A 10 kg camera head hangs on a mast post by this part, which also carries a lamp behind the post. Datum is the outer face of the head's rear cover, z pointing away from the head.

- Cover: 5 mm plate, 20.2 mm centre hole, four 6.6 mm holes at x ±21, y ±24.
- Post: a split hub with a 40 mm H7 bore, from z = 15 to 51. Its near face has a 5.05 mm hole, 11 mm deep, at y = -26, to fix the head's angle.
- Lamp clamp: 28 mm bore, from z = 112 to 168, with an M6 thumb screw entering along x at z = 140.

One person offers the head up by hand in the dark, and it must find its place. Each lamp with its bracket weighs 3 kg, one at z = 282, the other at z = -410. Someone may lean on the front one with 200 N. Three a year.

The head must slide into the post, stop at the right depth and take up one angle, without being seen. So the spigot is stepped, and turned from aluminium 6061-T6 with both seats cut in one chucking.

The 28 mm shaft enters first. A 20° cone from z = 68.5 to 52 then lifts the head onto the 40 mm seat, and a 45 mm collar stops it at z = 15. A pressed 5 mm dowel in the flange enters the post's hole and sets the angle.

The flange, 56 x 64 x 8 mm, takes four M6 screws, and a 20 mm nose centres it in the cover. The shaft ends at 175 mm, 7 mm past the lamp clamp. A 6.2 mm cross hole at 140 lets the thumb screw lock that clamp against turning and sliding.

Leaning on the front lamp puts about 105 N m on the seat in the hub. With 6,260 mm³ of section modulus, that is 17 MPa.

The model, in build123d:

```python
"""Rear spigot."""

import math
from functools import cache
from build123d import *

CLEAR = {3: 3.4, 4: 4.5, 5: 5.5, 6: 6.6, 8: 9}  # clearance holes of metric screws
PRESS = 0.02  # taken off the hole of a pressed pin or bearing
SIDES = (-1, 1)
SQUEEZED = 2
POST_HUB_T = 36
POST_BACK = 122
RING_HALF = 33
REAR_T = 5
DRUM_L = 49
REAR_Z = -RING_HALF - DRUM_L - SQUEEZED
SPIGOT_FLANGE, SPIGOT_PILOT, SPIGOT_BASE, SPIGOT_SHAFT = (56, 64, 8), 20, (40, 52), (28, 175)  # base 40 H7/f7, drawn at 39.96
SPIGOT_BOLTS = [(sx * 21, sy * 24) for sx in SIDES for sy in SIDES]
SPIGOT_COLLAR, SPIGOT_CONE, SPIGOT_KEY_D = 45, 20, 6.2  # the rear spigot's shoulder and lead-in angle; the hole for a clamp's thumb screw
CLOCK_D = 5
CLOCK_R = 26
BLOCK_AT = 140
CUT = Mode.SUBTRACT
STANDING = (Align.CENTER, Align.CENTER, Align.MIN)


def rod(d, a, b, mode=Mode.ADD):
    """A cylinder from a to b."""
    way = Vector(b) - Vector(a)
    with Locations(Plane(a, z_dir=way)):
        Cylinder(d / 2, way.length, align=STANDING, mode=mode)


def hole(d, a, b):
    rod(d, a, b, CUT)


def both(size):
    return -size / 2, size / 2


def outline(corners):
    """A polygon; a third number rounds that corner."""
    with BuildSketch() as sketch:
        with BuildLine():
            Polyline(*[c[:2] for c in corners], close=True)
        make_face()
        for c in corners:
            if len(c) > 2:
                fillet(sketch.vertices().sort_by_distance((c[0], c[1], 0))[0], c[2])
    return sketch.sketch


def rounded(xs, ys, radius):
    return outline([(xs[0], ys[0], radius), (xs[1], ys[0], radius), (xs[1], ys[1], radius), (xs[0], ys[1], radius)])


def prism(sketch, span, plane=Plane.XY, mode=Mode.ADD):
    """Extrudes a sketch on a plane, between two heights over it."""
    extrude(plane.offset(min(span)) * sketch, amount=abs(span[1] - span[0]), dir=plane.z_dir, mode=mode)


def spun(profile, mode=Mode.ADD):
    """Revolves a half section (radius, z) about Z."""
    revolve(Plane.XZ * outline(profile), Axis.Z, mode=mode)


SPIGOT_BASE_R, SPIGOT_SHAFT_R = SPIGOT_BASE[0] / 2 - 0.02, SPIGOT_SHAFT[0] / 2 - 0.02
SPIGOT_OUTSIDE = [(SPIGOT_SHAFT_R - 1, SPIGOT_SHAFT[1]), (SPIGOT_SHAFT_R, SPIGOT_SHAFT[1] - 1), (SPIGOT_SHAFT_R, SPIGOT_BASE[1], 2), (SPIGOT_BASE_R - 1, SPIGOT_BASE[1]), (SPIGOT_BASE_R, SPIGOT_BASE[1] - 1), (SPIGOT_BASE_R, SPIGOT_FLANGE[2])]
SPIGOT_NOSE = [(SPIGOT_PILOT / 2, 0), (SPIGOT_PILOT / 2, -2.5), (SPIGOT_PILOT / 2 - 0.5, -3)]
SPIGOT_SHOULDER = POST_BACK - POST_HUB_T / 2 + REAR_Z - REAR_T
SPIGOT_CONE_END = round(SPIGOT_BASE[1] + (SPIGOT_BASE_R - SPIGOT_SHAFT_R) / math.tan(math.radians(SPIGOT_CONE)), 1)
REAR_SPIGOT_OUTSIDE = [*SPIGOT_OUTSIDE[:2], (SPIGOT_SHAFT_R, SPIGOT_CONE_END), (SPIGOT_BASE_R, SPIGOT_BASE[1]), (SPIGOT_BASE_R, SPIGOT_SHOULDER), (SPIGOT_COLLAR / 2, SPIGOT_SHOULDER), (SPIGOT_COLLAR / 2, SPIGOT_FLANGE[2])]


def flanged_spigot(outside):
    with BuildPart() as part:
        spun([(0, SPIGOT_SHAFT[1]), *outside, (outside[-1][0], 0), *SPIGOT_NOSE, (0, -3)])
        prism(rounded(both(SPIGOT_FLANGE[0]), both(SPIGOT_FLANGE[1]), 6), (0, SPIGOT_FLANGE[2]))
        for x, y in SPIGOT_BOLTS:
            hole(CLEAR[6], (x, y, 0), (x, y, SPIGOT_FLANGE[2]))
        hole(SPIGOT_KEY_D, (-SPIGOT_SHAFT[0], 0, BLOCK_AT), (SPIGOT_SHAFT[0], 0, BLOCK_AT))
    return part.part


@cache
def make_rear_spigot():
    """Its cone leads the head into the post, its shoulder stops it there, and its dowel clocks it."""
    with BuildPart() as part:
        add(flanged_spigot(REAR_SPIGOT_OUTSIDE))
        hole(CLOCK_D - PRESS, (0, -CLOCK_R, 0), (0, -CLOCK_R, SPIGOT_FLANGE[2]))
    return part.part


result = make_rear_spigot()
```
